This housing closes a two-piston air actuator on a gas valve, with pilot air up to 6 bar at an M5 port on top.

Heights are from its landing flange.

- Bonnet below: M24 x 0.75 male thread, up to 4.5 mm. Its rim, at 5 mm, carries the bulkhead and has vent slots across it, 3 mm wide and 0.7 mm deep.
- Bulkhead: flange 22.9 mm across, from 5 to 6 mm; above it an O-ring for a 22 mm bore.
- Upper piston: O-ring for the same bore. Its top is at 13.2 mm and must stop at 13.6 mm ± 0.02.
- Closing spring: 16 mm outside, upper end at 27.5 mm, up to 213 N.
- Piston stem: O-ring for a 6 mm bore at 29 mm. It ends at 30.3 mm and rises 0.4 mm.
- Spaces above the pistons, at 5 and 13.6 mm, must vent.
- A 3 mm hex key must pass, 15.4 mm from the axis.
- A two-pin face spanner turns it at 21 N m.
- 7,200 a year.

At 26 mm outside, the key's corners clear the housing by about 0.7 mm, and the 22 mm cylinder keeps a 2 mm wall. Air at 6 bar stresses that wall by only 0.6 x 11 / 2 = 3.3 MPa.

The bore narrows from 22 to 17 mm at 13.6 mm, and this shoulder stops the piston after 0.4 mm. The 17 mm room above holds the spring with 0.5 mm of play all round. A 6 mm bore then guides the stem and leads into the M5 port. Tapers at both sealing bores let the O-rings enter uncut.

Two 1.5 mm holes vent the spaces above the pistons; trapped air would resist opening.

The spanner holes are 4.2 mm wide, 4.8 mm deep and 15 mm apart. At 21 N m each pin pushes with 1,400 N, or 1,400 / (4.2 x 4.8) = 69 MPa, which 6061-T6 carries. The housing is turned from bar and anodised.

CAD program (FreeCAD, mm):

```python
"""Actuator housing. It lands at z = 10.5, from where the brief's heights count. Its thread takes a turn before the spring does, and has locking compound: the actuator goes in and out of a body as a unit."""

from math import radians, tan

import FreeCAD as App
import Part
from FreeCAD import Vector

POINT = tan(radians(31))  # a drill's point, per mm of radius
LIFT = 0.4
STEM_D = 6
AIR_D = 26
AIR_TOP = 46.5
HOUSING_Z = 10.5
HOUSING_THREAD = 24
HOUSING_GRIP = 15.5
HOUSING_MINOR = 23.2
LEAD_D = 6.8
LEAD_L = 0.7
PIN_D = 4.2
PIN_R = 7.5
PIN_DEEP = 4.8
CYLINDER_D = 22
BULKHEAD_TOP = 19.9
GUIDE_Z = 38
AIR_PORT_Z = 41.5
DISC_T = 3.4
WEAR = 0.4
PISTON_Z = BULKHEAD_TOP + WEAR
PISTON_TOP = PISTON_Z + DISC_T
VENT_D = 1.5
VENT_DEEP = 6
VENT_ZS = (HOUSING_GRIP, 27.5)
CLOSING_D = 16


def turned(*points):
    """Turned piece, from its half section's (diameter, z) or (diameter, z, corner radius)."""
    corners = [Vector(p[0] / 2, 0, p[1]) for p in points]
    half = Part.Face(Part.makePolygon(corners + corners[:1]))
    piece = half.revolve(Vector(0, 0, 0), Vector(0, 0, 1), 360)
    for d, z, r in [p for p in points if len(p) == 3]:
        rim = [e for e in piece.Edges if isinstance(e.Curve, Part.Circle)
               and abs(e.Curve.Radius - d / 2) < 1e-6 and abs(e.Curve.Center.z - z) < 1e-6]
        piece = piece.makeFillet(r, rim)
    return piece


def drilled(at, along, d, depth):
    hole = Part.makeCylinder(d / 2, depth, at, along)
    return hole.fuse(Part.makeCone(d / 2, 0, d / 2 * POINT, at + along * depth, along))


minor, stop = HOUSING_MINOR, PISTON_TOP + LIFT
housing = turned((HOUSING_THREAD, HOUSING_Z), (AIR_D, HOUSING_Z), (AIR_D, AIR_TOP, 2), (5, AIR_TOP), (5, AIR_PORT_Z),
                 (STEM_D, AIR_PORT_Z), (STEM_D, GUIDE_Z + LEAD_L), (LEAD_D, GUIDE_Z), (CLOSING_D + 1, GUIDE_Z),
                 (CLOSING_D + 1, stop), (CYLINDER_D, stop), (CYLINDER_D, HOUSING_GRIP + 1.9), (minor, HOUSING_GRIP + 1),
                 (minor, HOUSING_GRIP), (HOUSING_THREAD, HOUSING_GRIP))  # M5 pilot port on top
for z in VENT_ZS:
    housing = housing.cut(drilled(Vector(0, AIR_D / 2, z), Vector(0, -1, 0), VENT_D, VENT_DEEP))  # a vent over each piston
for x in (-PIN_R, PIN_R):
    housing = housing.cut(drilled(Vector(x, 0, AIR_TOP), Vector(0, 0, -1), PIN_D, PIN_DEEP))

result = housing
Part.show(result)
```
